- End wall of a furnace's gas cabinet, with the service door. Air is drawn in through the door, so leaks round it matter.
- Datum: the wall's outer face, lower edge and vertical centreline.
- It is welded to a floor plate and to a front sheet, whose inner side is 252.5 mm from the centreline.
- A removable hood of 1.5 mm sheet covers top and back. Its underside is at 1,039.5 mm, its back's inner side 252.5 mm from the centreline.
- The hood's M5 screws are 14 mm in from the outer face: on top at −215, 0 and 215 mm; at the back at heights 45, 335, 625 and 915 mm. Nobody can reach behind them.
- Door: 410 × 880 mm, 5 kg, centred at height 518 mm. Two hinges are welded on, 214 mm toward the back and 640 mm apart. A foam frame, inside size 391 × 861 mm, is glued to the wall.
- 20 a year.

The wall is welded to its neighbours and carries welded hinges, so it is 304 sheet, 1.5 mm. The door asks little of it: 50 N at 0.21 m is 10.5 N·m, which the hinges turn into a pull of 16 N over 640 mm.

The hood needs something to screw to. I fold 25 mm flanges inward along top and back, with 6.4 mm holes for pressed-in M5 nuts. Nobody has to reach behind them, and the hood can come off often without wearing threads in thin sheet. The flanges stop short of the corners, and 2 mm reliefs keep the folds from tearing.

The opening is 370 × 840 mm, so the door laps it by 20 mm on every side. That leaves 10.5 mm of flat wall between the opening and the foam. The corners are rounded to 6 mm, which is kinder to hands.

Laser and brake make it without special tools.

CAD program (build123d, mm):

```python
"""Gas right wall."""

from functools import cache
from build123d import *

RIGHT = (1, 0, 0)
BACK = (0, 1, 0)
UP = (0, 0, 1)
SIDES = (-1, 1)
FURNACE_L = 1372
GAS_L = 711
DEPTH = 508
CABINET_H = 1041
FOOT_H, STAND_H = 51, 254
STAND_TOP = FOOT_H + STAND_H
ROOF = STAND_TOP + CABINET_H
FACE = DEPTH / 2
END_X = FURNACE_L + GAS_L
SKIN = 1.5
CLINCH = {4: (5.4, 7.9), 5: (6.4, 8.7)}  # shank, body
FLANGE = 25
GAS_X, GAS_IN = FURNACE_L + GAS_L / 2, FACE - SKIN
ACCESS_Z = 823
GAS_DOOR_W = 410
GAS_DOOR_H = 880
GAS_DOOR_LAP = 20


def facing(point, way, x_way=None):
    """A place whose z axis points the given way."""
    return Location(Plane(origin=point, x_dir=x_way or (BACK if way[0] else RIGHT), z_dir=way))


def seats(points, way):
    """Where screw heads bear; the heads look the given way."""
    return [facing(point, way) for point in points]


def on(places, points, z=0):
    """The points (x, y) on each of the places, at the height z over it."""
    return [at * Pos(x, y, z) for at in places for x, y in points]


def pair(length):
    return [(side * length / 2, 0) for side in SIDES]


def spread(first, last, count):
    return [first + (last - first) * k / (count - 1) for k in range(count)]


GAS = Pos(GAS_X, 0, STAND_TOP)
GAS_WALL_AT = on([GAS], pair(GAS_L))
GAS_FLANGE_XS = (FURNACE_L + 14, END_X - 14)
GAS_SIDE_SEATS = [seat for x in GAS_FLANGE_XS for seat in seats([(x, y, ROOF) for y in (-215, 0, 215)], UP) + seats([(x, FACE, z) for z in spread(350, 1220, 4)], BACK)]
CUT = Mode.SUBTRACT
ON_BASE = (Align.CENTER, Align.CENTER, Align.MIN)


def block(x0, x1, y0, y1, z0, z1, mode=Mode.ADD):
    with Locations(((x0 + x1) / 2, (y0 + y1) / 2, (z0 + z1) / 2)):
        Box(abs(x1 - x0), abs(y1 - y0), abs(z1 - z0), mode=mode)


def pad(length, width, start, end, radius=0, at=((0, 0),), plane=Plane.XY, mode=Mode.ADD):
    """Rectangles on the plane, extruded from start to end."""
    with BuildSketch(plane.offset(start)) as outline:
        with Locations(*at):
            RectangleRounded(length, width, radius) if radius else Rectangle(length, width)
    extrude(outline.sketch, end - start, mode=mode)


def outline_of(points, plane):
    """A sketch through points (u, v), or (u, v, radius) where the corner is round."""
    with BuildSketch(plane) as outline:
        Polygon(*[point[:2] for point in points], align=None)
        for u, v, radius in (point for point in points if len(point) == 3):
            fillet(outline.vertices().sort_by_distance((u, v, 0))[0], radius)
    return outline.sketch


def prism(points, start, end, plane=Plane.XY, mode=Mode.ADD):
    extrude(outline_of(points, plane.offset(start)), end - start, dir=plane.z_dir, mode=mode)


def folded(line, thick, start, end, plane=Plane.YZ):
    """Sheet folded along a line of corners. The metal lies left of the line; the inside radius is one thickness."""
    points = [Vector(*point) for point in line]
    ways = [(b - a).normalized() for a, b in zip(points, points[1:])]
    near, far = [], []
    for point, before, after in zip(points, ways[:1] + ways, ways + ways[-1:]):
        across = point + Vector(-before.Y - after.Y, before.X + after.X) * (thick / (1 + before.dot(after)))
        turn = before.cross(after).Z
        radii = [(), ()] if abs(turn) < 1e-6 else [(2 * thick,), (thick,)] if turn > 0 else [(thick,), (2 * thick,)]
        near.append((point.X, point.Y, *radii[0]))
        far.append((across.X, across.Y, *radii[1]))
    prism(near + far[::-1], start, end, plane)


def drill(places, screws, d, depth=12):
    """Holes under the screws, in the piece that stands at these places. Tapped holes have the thread's diameter."""
    with Locations(*[at.inverse() * screw * Pos(0, 0, -depth) for at in places for screw in screws]):
        Cylinder(d / 2, depth, align=ON_BASE, mode=CUT)


def gas_wall(at, inward):
    """An end wall with flanges for the roof and the back."""
    top, short = CABINET_H - SKIN, FLANGE + 2
    block(0, inward * SKIN, -GAS_IN, GAS_IN, 0, top - 2 * SKIN)
    block(0, inward * SKIN, GAS_IN - 2 * SKIN, GAS_IN, short - 2, top - short + 2, CUT)
    for z in (short - 1, top - short + 1):  # reliefs
        block(0, inward * SKIN, GAS_IN - 3 * SKIN, GAS_IN, z - 1, z + 1, CUT)
    folded([(inward * FLANGE, top), (0, top), (0, top - 10)][::inward], SKIN, short - FACE, FACE - short, Plane.XZ)
    folded([(inward * FLANGE, GAS_IN), (0, GAS_IN), (0, GAS_IN - 10)][::inward], SKIN, short, top - short, Plane.XY)
    drill([at], GAS_SIDE_SEATS, CLINCH[5][0])


@cache
def make_gas_right_wall():
    with BuildPart() as wall:
        gas_wall(GAS_WALL_AT[1], -1)
        pad(GAS_DOOR_W - 2 * GAS_DOOR_LAP, GAS_DOOR_H - 2 * GAS_DOOR_LAP, -SKIN, 0, 6, [(0, ACCESS_Z - STAND_TOP)], Plane.YZ, CUT)
    return wall.part


result = make_gas_right_wall()
```
